This link swings a palletizing robot's forearm about a level shoulder axis. Datum: that axis and the robot's middle plane; z runs to the right.

- Shoulder: a reducer's flange at z = 155, sixteen M12 on a 306 circle. Its body is 284 across and needs room down to z = 92. Peak torque 8 kN·m.
- Elbow, 945 away: a 70 mm shaft in two supports. The forearm takes z = ±100; another link starts at z = -168. The shaft's right end plate has six M8 on a 120 circle at z = 165.
- A rod pulls the forearm, loading the elbow with 41 kN along the link. The rod runs at z = -78 to -22 and comes within 117 mm behind the link's line.
- End stops: buffers meet the hub at radius 222, z = 124; contact faces at -66° and 125° to the link.
- Elbow limits: link and forearm stand 25° to 155° apart; buffers on this link catch the elbow just beyond.
- Zero: an 8 mm mastering pin comes through the turret from the right and enters the hub's rear lug at radius 215.3, 118.6° to the link.
- Three conduits climb the back.
- Dusty hall; 500 a year.

The load enters on the right and leaves in the middle, so the body is a closed box that drifts from the hub at z = 155 to a fork centred on z = 0. Only a casting makes that shape in one piece. Ductile iron takes the shocks of the stops, and 500 a year suits sand moulds.

Midway the box is about 220 deep and 250 wide with 12 mm walls. Where windows cut front and back, 8 kN·m gives about 15 MPa. The rod's 41 kN adds 5 spread over the section and 8 in bending, for it acts at the elbow 85 mm to the left of the box's middle and 38 behind it. Ductile iron bears these 28 MPa easily, so stiffness sets the size. The windows also support the core and let the sand out.

The hub is bored 284.2 for the reducer and carries two stop lugs. The ears run from 103 to 165 on each side, which clears the forearm by 3 mm and the next link by 3. Flat pads on the back carry the conduit clamps. Others, front and back, carry buffers for the elbow's limits.

CAD program (CadQuery, mm):

```python
"""Lower arm."""

import math
import cadquery as cq

PITCH = {3: 0.5, 4: 0.7, 5: 0.8, 6: 1, 8: 1.25, 10: 1.5, 12: 1.75, 20: 2.5}
LEAD_IN = 1
DRAFT = 1.5
PILOT_PLAY = 0.2
ZERO_PIN = 8  # each axis has two reamed holes that line up at its zero, for the mastering pin


class Holes:
    def __init__(self, at, points, d, depth, blind=False, reamed=False):
        self.at, self.points, self.d, self.depth = at, points, d, depth
        self.blind, self.reamed = blind, reamed


class Seat:
    def __init__(self, at, steps):
        self.at, self.steps = at, steps  # steps: (diameter, depth from the face)


def tapped(at, points, size, depth, blind=True):
    return Holes(at, points, size, depth, blind=blind)


def reamed(at, points, d, depth):
    """H7, with a lead-in."""
    return Holes(at, points, d, depth, reamed=True)


def slope(angle):
    return math.tan(math.radians(angle))


def circle(diameter, count, first=0.0):
    angles = [math.radians(first + 360 * k / count) for k in range(count)]
    return [(diameter / 2 * math.cos(angle), diameter / 2 * math.sin(angle)) for angle in angles]


FLIP = cq.Location((0, 0, 0), (1, 0, 0), 180)
CENTRE = [(0, 0)]


def above(z, x=0.0, y=0.0):
    return cq.Location((x, y, z))


def below(z, x=0.0, y=0.0):
    return cq.Location((x, y, z)) * FLIP


def facing(origin, out, x_dir=(0, 0, 1)):
    return cq.Location(cq.Plane(origin, x_dir, out))


J2_LIMITS = (-40, 85)
LOWER_ARM = 945
ARM_CASE_BOLTS = circle(306, 16, 11.25)
FLAT_CLAMP_WIDTH = 64


def clamp_bolts(width):
    return [(side * (width / 2 + 13), 0) for side in (-1, 1)]


LARGE_COLLAR = 70  # 32012
ELBOW_INSIDE = 103
ELBOW_OUTSIDE = 165
LARGE_PLATE_BOLTS = circle(120, 6, 30)


def through(diameter, x, z0, z1):
    """A bore with a lead-in at both mouths: the upper seat, then the lower."""
    return [Seat(at, [(diameter, (z1 - z0) / 2 + 1)]) for at in (above(z1, x), below(z0, x))]


STOP_Z = 124
STOP_FRONT = -64
STOP_REAR = 258
OVERTRAVEL = 3
LUG_OUTLINE, LUG_RADIUS = [(160, 10), (245, 10), (245, 30), (130, 100)], 10  # the face lies along x
LUG_HALF, LUG_ZERO = 28, (214, -24)
ARM_LUGS = (STOP_FRONT - 90 + J2_LIMITS[1] + OVERTRAVEL, STOP_REAR - 90 + J2_LIMITS[0] - OVERTRAVEL)
CABLE_Z = 36  # the arm cables pass the shoulder just to the left of the hub
HUB_FACE = 155
HUB_POCKET = [(284 + PILOT_PLAY, 22), (278, 63)]
ARM_ROWS = [(0, -170, 80, 69, 148), (110, -170, 79, 62, 148), (190, -163, 78, 10, 148), (270, -156, 76, -38, 148), (400, -149, 73, -75, 149),
            (550, -144, 72, -125, 152), (680, -129, 72, -152, 156), (800, -99, 73, -158, 158), (LOWER_ARM, -76, 76, -158, 158)]
ARM_PARTING, ARM_EDGE = 100, 26
ARM_WALL, ARM_HUB, ARM_HUB_BACK, ARM_EAR, ARM_ROOM = 12, 182, 64, 85, (140, 735)
ARM_FORK, ARM_FORK_RADIUS = [(775, -190), (1100, -190), (1100, 130), (775, 130)], 20
ARM_FRONT_WINDOWS, ARM_REAR_WINDOWS, ARM_WINDOW = [(300, 52), (440, 32), (580, 12)], [(390, 20), (548, -25)], (100, 62)  # (x, z)
ARM_POCKET = Seat(above(HUB_FACE), HUB_POCKET)
ARM_CASE_TAPS = tapped(ARM_POCKET.at, ARM_CASE_BOLTS, 12, 25)
ARM_GREASE = tapped(below(ARM_HUB_BACK), [(-40, 105), (-40, -105)], 10, 28, blind=False)
ARM_ELBOW = through(LARGE_COLLAR, LOWER_ARM, -ELBOW_OUTSIDE, ELBOW_OUTSIDE)
ARM_PLATE_TAPS = tapped(ARM_ELBOW[0].at, LARGE_PLATE_BOLTS, 8, 18)
ARM_CLAMPS = [tapped(facing(at, (0, 1, 0)), clamp_bolts(FLAT_CLAMP_WIDTH), 6, 13)
              for at in ((215, 84, CABLE_Z + 8), (475, 82, 62), (620, 74, -25), (665, 74, -25))]
ARM_DRESS_TAPS = [tapped(facing((x, y, 0), (0, 1, 0)), [(-120, 0), (120, 0)], 8, 22) for x, y in ((835, 74), (930, 84))]  # for a user's brackets
ARM_BUFFERS = [tapped(facing((640, 88, -104), (0, 1, 0)), CENTRE, 10, 20), tapped(facing((290, 80, -15), (0, 1, 0)), CENTRE, 10, 20),
               tapped(facing((690, -133, 0), (0, -1, 0)), [(-45, 0), (45, 0)], 10, 20)]
PAD_DEPTH = 30
ARM_ZERO = reamed(cq.Location((0, 0, 0), (0, 0, 1), ARM_LUGS[1]) * above(STOP_Z + LUG_HALF, *LUG_ZERO), CENTRE, ZERO_PIN, 2 * LUG_HALF)


def rounded_path(points):
    """A closed polygon whose corners (x, y) or (x, y, radius) become (start, middle or None, end)."""
    path = []
    for before, here, after in zip(points[-1:] + points[:-1], points, points[1:] + points[:1]):
        corner = cq.Vector(*here[:2])
        if len(here) < 3:
            path.append((corner, None, corner))
            continue
        back, on = (cq.Vector(*before[:2]) - corner).normalized(), (cq.Vector(*after[:2]) - corner).normalized()
        half = math.acos(back.dot(on)) / 2
        run = here[2] / math.tan(half)
        path.append((corner + back * run, corner + (back + on).normalized() * (here[2] / math.sin(half) - here[2]), corner + on * run))
    return path


def belt(points, radius, z):
    """The outline of a belt laid round equal circles."""
    return cq.Workplane("XY", origin=(0, 0, z)).polyline(points).close().offset2D(radius)


def spun(points):
    """A body of revolution about z from its half section (r, z)."""
    return cq.Workplane("XZ").polyline(points).close().revolve(360, (0, 0, 0), (0, 1, 0))


def lean(height):
    return abs(height) * slope(DRAFT)


def barrel(radius, z0, z1, parting, x=0.0):
    """A cast boss, widest at the parting."""
    section = [(0, z0), *((radius - lean(z - parting), z) for z in (z0, parting, z1)), (0, z1)]
    return spun(section).translate((x, 0, 0))


def slab(points, radius, z0, z1, parting, edge):
    """A cast plate with draft from the parting and rounded edges."""
    lower = belt(points, radius, parting).extrude(z0 - parting, taper=DRAFT)
    upper = belt(points, radius, parting).extrude(z1 - parting, taper=DRAFT)
    return upper.union(lower).faces("<Z or >Z").edges().fillet(edge)


def row_at(rows, x):
    """The row at x, on curves that pass through the given rows and never overshoot them."""
    rates = [[(v - u) / (b[0] - a[0]) for u, v in zip(a, b)] for a, b in zip(rows, rows[1:])]
    slopes = [rates[0], *([2 * p * q / (p + q) if p * q > 0 else 0 for p, q in zip(a, b)] for a, b in zip(rates, rates[1:])), rates[-1]]
    k = sum(row[0] <= x for row in rows[1:-1])
    step = rows[k + 1][0] - rows[k][0]
    t = (x - rows[k][0]) / step
    return [(1 + 2 * t) * (1 - t) ** 2 * a + t * (1 - t) ** 2 * step * p + t * t * (3 - 2 * t) * b + t * t * (t - 1) * step * q
            for a, b, p, q in zip(rows[k], rows[k + 1], slopes[k], slopes[k + 1])]


def lofted(first, last, wall=0.0, pitch=45):
    """The arm's body, lofted through rounded box sections with draft; with a wall, the room inside it."""
    count, wires = max(round((last - first) / pitch), 6), []
    for k in range(count + 1):
        x, y0, y1, z0, z1 = row_at(ARM_ROWS, first + (last - first) * k / count)
        y0, y1, z0, z1, edge = y0 + wall, y1 - wall, z0 + wall, z1 - wall, ARM_EDGE - wall
        low, high = lean(z0 - ARM_PARTING), lean(z1 - ARM_PARTING)
        path = rounded_path([(y0, ARM_PARTING), (y0 + low, z0, edge), (y1 - low, z0, edge), (y1, ARM_PARTING), (y1 - high, z1, edge), (y0 + high, z1, edge)])
        edges = []
        for (start, middle, end), following in zip(path, path[1:] + path[:1]):
            if middle is not None:
                edges.append(cq.Edge.makeBezier([start, middle * 2.4 - (start + end) * 0.7, end]))
            edges.append(cq.Edge.makeLine(end, following[0]))
        wires.append(cq.Wire.assembleEdges(edges).moved(facing((x, 0, 0), (1, 0, 0), (0, 1, 0))))
    return cq.Workplane(obj=cq.Solid.makeLoft(wires))


def pad_under(holes, margin, depth=PAD_DEPTH):
    """The flat cast pad under a row of holes."""
    reach = max(x for x, _ in holes.points) + margin
    pad = cq.Workplane("XY").rect(2 * reach, 2 * max(margin, 20)).extrude(-depth).edges("|Z").fillet(8)
    return cq.Workplane(obj=pad.val().moved(holes.at))


def stop_lugs(angles, parting):
    """The front and the rear lug of a hub; their faces look toward each other."""
    outlines = LUG_OUTLINE, [(x, -y) for x, y in LUG_OUTLINE[::-1]]
    return [slab(points, LUG_RADIUS, STOP_Z - LUG_HALF, STOP_Z + LUG_HALF, parting, 3).rotate((0, 0, 0), (0, 0, 1), angle)
            for angle, points in zip(angles, outlines)]


def oval(at, length, width, depth):
    """The plug that leaves a cored oval opening; it is long in y."""
    plug = cq.Workplane("XY").slot2D(length, width, 90).extrude(depth, both=True)
    return cq.Workplane(obj=plug.val().moved(at))


def drilled(*patterns):
    """What the drills take out for hole patterns."""
    tools = []
    for holes in patterns:
        radius = holes.d / 2
        mouth = [(radius + LEAD_IN, 0), (radius, -LEAD_IN)] if holes.reamed else [(radius, 0)]
        foot = [(0, -holes.depth)]
        if holes.blind:
            core, end = tap_drill(holes.d) / 2, -holes.depth - 3 * PITCH[holes.d]
            foot = [(core, -holes.depth), (core, end), (0, end)]
        tool = spun([(0, 0), *mouth, (radius, -holes.depth), *foot]).val()
        tools += [tool.moved(holes.at * cq.Location((x, y, 0))) for x, y in holes.points]
    return cq.Workplane("XY").newObject(tools)


def tap_drill(size):
    return math.ceil(round((size - PITCH[size]) * 10, 3)) / 10


def bored(*seats):
    """What is bored out for seats, with a lead-in at the mouth."""
    tools = []
    for seat in seats:
        contour, z = [(0, 0), (seat.steps[0][0] / 2 + LEAD_IN, 0)], -LEAD_IN
        for diameter, depth in seat.steps:
            contour += [(diameter / 2, z), (diameter / 2, -depth)]
            z = -depth
        tools.append(spun([*contour, (0, z)]).val().moved(seat.at))
    return cq.Workplane("XY").newObject(tools)


def arm_windows():
    return [oval(facing((x, row_at(ARM_ROWS, x)[column], z), (0, 1, 0)), *ARM_WINDOW, 30)
            for column, places in ((1, ARM_FRONT_WINDOWS), (2, ARM_REAR_WINDOWS)) for x, z in places]


def arm_hollows():
    """What the lower arm's core forms."""
    room = lofted(*ARM_ROOM, ARM_WALL).cut(barrel(ARM_HUB + 2, -50, HUB_FACE, ARM_PARTING))
    fork = belt(ARM_FORK, ARM_FORK_RADIUS, -ELBOW_INSIDE).extrude(2 * ELBOW_INSIDE)
    neck = oval(facing((ARM_ROOM[1] + 10, -25, 0), (1, 0, 0), (0, 1, 0)), 160, 100, 30)
    return [room, fork, neck, *arm_windows()]


def arm_pads():
    return [*(pad_under(holes, 11, 20) for holes in ARM_CLAMPS), *(pad_under(holes, 22) for holes in ARM_BUFFERS)]


def arm_body():
    body = lofted(0, LOWER_ARM).union(barrel(ARM_HUB, ARM_HUB_BACK, HUB_FACE, ARM_PARTING))
    for lug in stop_lugs(ARM_LUGS, ARM_PARTING):
        body = body.union(lug)
    return body.union(barrel(ARM_EAR, -ELBOW_OUTSIDE, ELBOW_OUTSIDE, ARM_PARTING, LOWER_ARM))


arm = arm_body()
for hollow in arm_hollows():
    arm = arm.cut(hollow)
for pad in arm_pads():
    arm = arm.union(pad)
arm = arm.cut(bored(ARM_POCKET, *ARM_ELBOW))
arm = arm.cut(drilled(ARM_CASE_TAPS, ARM_GREASE, ARM_PLATE_TAPS, ARM_ZERO, *ARM_CLAMPS, *ARM_BUFFERS, *ARM_DRESS_TAPS))

result = arm
```
